Two lead-acid batteries of 30.5 kg stand side by side in a wrapping robot, 345 mm across their outer faces with a 9 mm gap between them. They must stay in place if the robot falls over, when each pushes up with 300 N. Two M8 rods rise through the gap, 55 mm ahead of and behind the batteries' middle. The poles are 120 mm ahead and behind, under rubber boots 24 mm across. The same part carries a fuse holder (two M4 screws 98 mm apart, across the robot, centred 23 mm ahead and 110 mm right of the middle) and a battery switch (two M4 screws 60 mm apart, likewise across, 13 mm behind and 128 mm left). 200 a year.

A single bridge over both batteries needs only the two rods in the gap. It is laser-cut from 5 mm S235, with both ends folded down 30 mm. The folds stand 346 mm apart inside, so they hold the batteries sideways with 0.5 mm of play each.

The worst load is a battery lifting at its outer edge: 300 N x 173 mm = 52 N m at the rods. Between their 9 mm holes 132 mm of the width is left, so the stress is 94 MPa. A 3 mm plate would reach 262 MPa and yield.

The bridge is 150 mm wide, which covers both rods and stays clear of the pole boots. The four M4 holes for fuse holder and switch are tapped straight into the plate. It is zinc plated.

CAD program (CadQuery, mm):

```python
"""Battery clamp. x is forward, y to the left, z up from the floor; the batteries' middle is at x = 287, y = 0, and their tops are at z = 317."""

import cadquery as cq

CLEAR = {3: 3.4, 4: 4.5, 5: 5.5, 6: 6.6, 8: 9, 10: 11, 12: 13.5}  # ISO 273 medium


def grid(us, vs):
    return [(u, v) for u in us for v in vs]


def about(centre, size):
    return centre - size / 2, centre + size / 2


TRAY_Z = 106
BATTERY = (306, 168, 211)
BATTERY_X = 287
BATTERY_GAP = 9
BATTERY_TOP, CLAMP_T, CLAMP_SCREWS_X = TRAY_Z + BATTERY[2], 5, (BATTERY_X - 55, BATTERY_X + 55)
FUSE, FUSE_AT, ISOLATOR, ISOLATOR_AT = (110, 44, 28), (310, -110), (72, 48, 20), (274, 128)  # fuse holder and battery switch: length, width and height of each, and its middle (x, y)


def box_holes(size, centre=(0, 0), crosswise=False):
    """Where an electrical unit is screwed down: two holes if it is narrow, else four."""
    holes = grid(about(0, size[0] - 12), about(0, size[1] - 20) if size[1] > 50 else [0])
    return [(centre[0] + u, centre[1] + v) for u, v in (hole[::-1] if crosswise else hole for hole in holes)]


CLAMP_HOLES = box_holes(FUSE, FUSE_AT, True) + box_holes(ISOLATOR, ISOLATOR_AT, True)

side, length, drop = BATTERY[1] + BATTERY_GAP / 2 + 0.5, 150, 30

base = cq.Workplane("XY", origin=(BATTERY_X, 0, BATTERY_TOP - drop))
inside = (
    base.box(length, 2 * side, drop, centered=(True, True, False))
    .edges("|X and >Z")
    .fillet(CLAMP_T)
)
clamp = (
    base.box(length, 2 * (side + CLAMP_T), drop + CLAMP_T, centered=(True, True, False))
    .edges("|X and >Z")
    .fillet(2 * CLAMP_T)
    .cut(inside)
)
clamp = (
    clamp.faces(">Z")
    .workplane(origin=(0, 0, 0))
    .pushPoints(grid(CLAMP_SCREWS_X, [0]))
    .hole(CLEAR[8], CLAMP_T)
    .faces(">Z")
    .workplane(origin=(0, 0, 0))
    .pushPoints(CLAMP_HOLES)
    .hole(4, CLAMP_T)
)

result = clamp
```
